The rear box of a seabed rover needs a back wall, two a year, that ties its ends to two inner ribs. With heights from the wheel axle and y from the box's middle, the wall stands between a floor plate at −48 mm and a lid at +67 mm and between end plates whose inner faces are at y ±180 mm, and two 10 mm ribs meet its front face at y ±47 mm; floor, lid and ends overlap its edges and are fastened to them. When a wheel drives at its peak of 27 N m under 220 N of load, its end pushes the wall vertically with up to 310 N, which the ribs must take over, all in sea water that has to drain freely.

Force enters at the ends and leaves at the ribs, 138 mm further in, so the wall is a short beam with a moment of 310 × 0.138 = 43 N m. I make it 360 × 115 mm from 10 mm polyethylene, routed, which needs no protection in sea water.

On each side a window of 110 × 85 mm leaves a 15 mm chord above and below. The chords lie 100 mm apart and carry 430 N each. With a tapped hole in the section that is under 4 MPa. Crossed braces, 5 mm wide, carry the shear and let water through. The middle 110 mm stays solid, where the ribs land.

Four countersunk M3 holes fasten the ribs. The edges hold M3 threads, 11 mm deep: seven each for lid and floor and two for each end. Edge threads need the full 10 mm of thickness around them.

CAD program (FreeCAD, mm):

```python
"""Box rear wall. It lies flat with its rear face on top: y is the height from the wheel axle, and x runs against the box's y, from the box's middle."""

from math import hypot, radians, tan

import FreeCAD as App
import Part
from FreeCAD import Vector

PLATE, GRID, CORNER_R = 10, 50, 1.8  # the windows' corners are a router's
HALF_W = 190
INNER_W = HALF_W - PLATE
KEEL, RAIL = -58, 77
FLOOR = KEEL + PLATE
WALL_BAY = (55, 165, -33, 52)
WALL_BRACE_W = 5
GRID_COLUMNS = [GRID * k for k in range(-3, 4)]
RIB_Y = 47
RIB_SCREW_Z = (-32, -18, 36, 50)
PITCH = {3: 0.5}
CLEARANCE = {3: 3.4}
SINK_D = 6.8  # for ISO 10642 M3
X, Y, Z = Vector(1, 0, 0), Vector(0, 1, 0), Vector(0, 0, 1)


def countersunk(at, along, d, sink):
    """A through hole with a countersink at its mouth."""
    return [
        Part.makeCylinder(d / 2, PLATE + 0.5, at, along),
        Part.makeCone(sink / 2, d / 2, (sink - d) / 2, at, along),
    ]


def tapped(at, along, size, thread_depth):
    """A blind threaded hole with the drill's tip at its end."""
    r = (size - PITCH[size]) / 2
    depth = thread_depth + max(1.5, 2 * PITCH[size])
    return [
        Part.makeCylinder(size / 2, thread_depth, at, along),
        Part.makeCylinder(r, depth, at, along),
        Part.makeCone(r, 0, r / tan(radians(59)), at + along * depth, along),
    ]


def rounded(points, r=CORNER_R):
    """A window with the corners that a cutter leaves."""
    window = Part.Face(Part.makePolygon(points + points[:1])).extrude(Z * PLATE)
    return window.makeFillet(r, [e for e in window.Edges if e.BoundBox.ZLength > PLATE / 2])


def bay(x0, x1, y0, y1, brace):
    """The windows of a truss bay with two crossed braces."""
    x, y = (x0 + x1) / 2, (y0 + y1) / 2
    w, h = (x1 - x0) / 2, (y1 - y0) / 2
    # the braces' half widths, measured along x and along y
    dx = brace / 2 * hypot(w, h) / h
    dy = brace / 2 * hypot(w, h) / w
    windows = []
    for s in (-1, 1):
        windows.append(rounded([Vector(x + s * dx, y, 0), Vector(x + s * w, y - h + dy, 0), Vector(x + s * w, y + h - dy, 0)]))
        windows.append(rounded([Vector(x, y + s * dy, 0), Vector(x - w + dx, y + s * h, 0), Vector(x + w - dx, y + s * h, 0)]))
    return windows


part = Part.makeBox(2 * INNER_W, RAIL - PLATE - FLOOR, PLATE, Vector(-INNER_W, FLOOR, 0))
part = part.cut(bay(*WALL_BAY, WALL_BRACE_W) + bay(-WALL_BAY[1], -WALL_BAY[0], *WALL_BAY[2:], WALL_BRACE_W))

mid = PLATE / 2
bores = []
# the lids' screws
for x in GRID_COLUMNS:
    bores += tapped(Vector(x, RAIL - PLATE, mid), -Y, 3, PLATE + 1)
    bores += tapped(Vector(x, FLOOR, mid), Y, 3, PLATE + 1)
for s in (-1, 1):
    # the box ends' screws
    for y in (-25, 45):
        bores += tapped(Vector(s * INNER_W, y, mid), X * -s, 3, PLATE + 1)
    # the ribs' screws
    for y in RIB_SCREW_Z[1:3]:
        bores += countersunk(Vector(s * RIB_Y, y, PLATE), -Z, CLEARANCE[3], SINK_D)

result = part.cut(bores).removeSplitter()
Part.show(result)
```
